This is the body of a closed 4.1 kW servo motor; it holds the stator, joins the two end shields and passes the winding's heat to the air. Measured from its front end face, the stator (125.2 mm outside, 170 mm long) lies from 36 to 206 mm and must stand 62 N m at up to 120 °C. An end shield centres on a 126 mm register, 7 mm long, at each end, 303 mm apart, with M8 screws on a rectangle of 85 × 122 mm. Two connectors with 26 mm square flanges sit on a flat 71 mm above the axis, at 239 and 283 mm, 25 mm to opposite sides; each needs a 16 mm lead passage and four M3 screws on a 19.8 mm square. Flange screws with 16 mm heads stand in front of the corners on a 165 mm circle and go in from behind. Coolant spray; 160 mm square at most; 3,000 a year.

The section is the same over the whole length, so it is an extrusion in 6063-T6, 142 mm square, with the four M8 ports in the profile. The corners are cut back to 49.5 mm from the centre lines, which leaves 0.8 mm beside each 16 mm screw head.

The stator's seat is bored to 125 mm, 0.2 mm tight. At 120 °C, 0.06 mm remains, enough for 62 N m many times over without a key. The thinnest wall around it is 8.5 mm, and the mean hoop stress when cold is at most 70,000 × 0.2 / 125 = 112 MPa. Apart from the ports all four sides are alike, so the shrink hardly pulls the bore oval.

Behind the seat the bore drops to 123 mm. That 1 mm step stops the stator, and an 8 mm relief in front of it lets the hone run out. The M3 holes are blind, so no coolant can follow their threads inside.

The part in CadQuery (millimetres):

```python
"""Housing. z = 0 is its front end face, the rear lies toward -z, and y points up to the connectors. STACK_X, STACK_END_X and the first figures of POWER and FEEDBACK count from the motor's mounting face, FLANGE_T ahead of that end face."""

import math
import cadquery as cq

FRAME = 142
LAND = 49.5  # half width of each flat side
RELIEF_R = 8  # root of the corner reliefs, which clear M10 bolt heads
EDGE_R = 1.5
SCREW_ACROSS, SCREW_UP = 42.5, 61  # M8 shield screws
SCREW_PLACES = [(i * SCREW_ACROSS, j * SCREW_UP) for i, j in ((1, 1), (-1, 1), (-1, -1), (1, -1))]
TAP_DRILL = {3: 2.5, 4: 3.3, 5: 4.2, 8: 6.8}
DRILL_POINT = 140
EDGE_BREAK = 0.4
REGISTER_D = 126
REGISTER_BORE_L = 8
LEAD_IN, LEAD_IN_L = 0.6, 1.2
FLANGE_T = 12
HOUSING_L = 303
EXTRUDED_BORE, REAR_BORE = 122, 123  # the step from the stator's seat to the rear bore is its stop
RUN_OUT_D, RUN_OUT_L = 125.6, 8  # for the hone, in front of that step
M8_THREAD_L = 20
LEAD_HOLE = 16
M3_THREAD_L, M3_DRILL_L = 6.5, 8
SHEET, SHEETS = 0.5, 340  # stator and rotor are stacked to length, within one sheet; the bonding varnish is left out
STACK_L = SHEET * SHEETS
STACK_X = -48
STACK_END_X = STACK_X - STACK_L
STATOR_D = 125
POWER = (-251, 25, 0, 42.5)
FEEDBACK = (-295, -25, 180, 40)
BASE_PITCH = 19.8


def tan(angle):
    return math.tan(math.radians(angle))


def round_piece(corners):
    """A round piece from half of its section, in (r, z)."""
    return cq.Workplane("XZ").polyline(corners).close().revolve(360, (0, 0, 0), (0, 1, 0))


def tapped_hole(size, thread, depth):
    """A blind tapped hole from z = 0 downward."""
    r = TAP_DRILL[size] / 2
    return round_piece([(0, 0), (size / 2, 0), (size / 2, -thread), (r, -thread), (r, -depth), (0, -depth - r / tan(DRILL_POINT / 2))])


def frame_corners():
    """The square with its four relieved corners."""
    side, land = FRAME / 2, LAND
    return [
        (side, land), (land, land), (land, side),
        (-land, side), (-land, land), (-side, land),
        (-side, -land), (-land, -land), (-land, -side),
        (land, -side), (land, -land), (side, -land),
    ]


def connector_screws(connector):
    """(x, y) on top of the motor."""
    return [(connector[0] + i * BASE_PITCH / 2, connector[1] + j * BASE_PITCH / 2) for i, j in ((1, 1), (-1, 1), (-1, -1), (1, -1))]


def housing_profile():
    """Equally stiff on all four sides, so that the stator's bore and the registers stay round under the shrink fit."""
    corners = frame_corners()
    reach = LAND + 0.5
    return (
        cq.Sketch()
        .polygon(corners + corners[:1])
        .vertices("<X or >X or <Y or >Y")
        .fillet(EDGE_R)
        .reset()
        .vertices(cq.selectors.BoxSelector((-reach, -reach, -1), (reach, reach, 1)))
        .fillet(RELIEF_R)
        .reset()
        .circle(EXTRUDED_BORE / 2, mode="s")
        .push(SCREW_PLACES)
        .circle(TAP_DRILL[8] / 2, mode="s")
        .reset()
    )


STATOR_SEAT_L = -STACK_END_X - FLANGE_T
HOUSING_MOUTH = [(REGISTER_D / 2 + LEAD_IN, 0), (REGISTER_D / 2, -LEAD_IN_L), (REGISTER_D / 2, -REGISTER_BORE_L), (EXTRUDED_BORE / 2 - 0.5, -REGISTER_BORE_L - 6)]

mouth = [(0, 0), *HOUSING_MOUTH, (0, HOUSING_MOUTH[-1][1])]
run_out = cq.Workplane("XY", origin=(0, 0, -STATOR_SEAT_L)).circle(RUN_OUT_D / 2).extrude(RUN_OUT_L)
rear_threads = cq.Workplane("XY", origin=(0, 0, -HOUSING_L)).pushPoints(SCREW_PLACES).circle(4).extrude(M8_THREAD_L)

housing = (
    cq.Workplane("XY")
    .placeSketch(housing_profile())
    .extrude(-HOUSING_L)
    .pushPoints([(0, 0)])
    .hole(REAR_BORE)
    .pushPoints([(0, 0)])
    .hole(STATOR_D, STATOR_SEAT_L)
    .cut(run_out)
    .cut(round_piece(mouth))
    .cut(round_piece([(x, -HOUSING_L - z) for x, z in mouth]))
    .pushPoints(SCREW_PLACES)
    .hole(8, M8_THREAD_L)
    .cut(rear_threads)
)

# the top face, with x along the motor and y across it
top = cq.Workplane("ZX", origin=(0, FRAME / 2, FLANGE_T))
m3_hole = tapped_hole(3, M3_THREAD_L, M3_DRILL_L).val()
for connector in (POWER, FEEDBACK):
    housing = (
        housing.copyWorkplane(top)
        .pushPoints([connector[:2]])
        .cskHole(LEAD_HOLE, LEAD_HOLE + 2 * EDGE_BREAK, 90, depth=FRAME / 4)
        .pushPoints(connector_screws(connector))
        .cutEach(lambda loc: m3_hole.moved(loc), True)
    )

result = housing
```
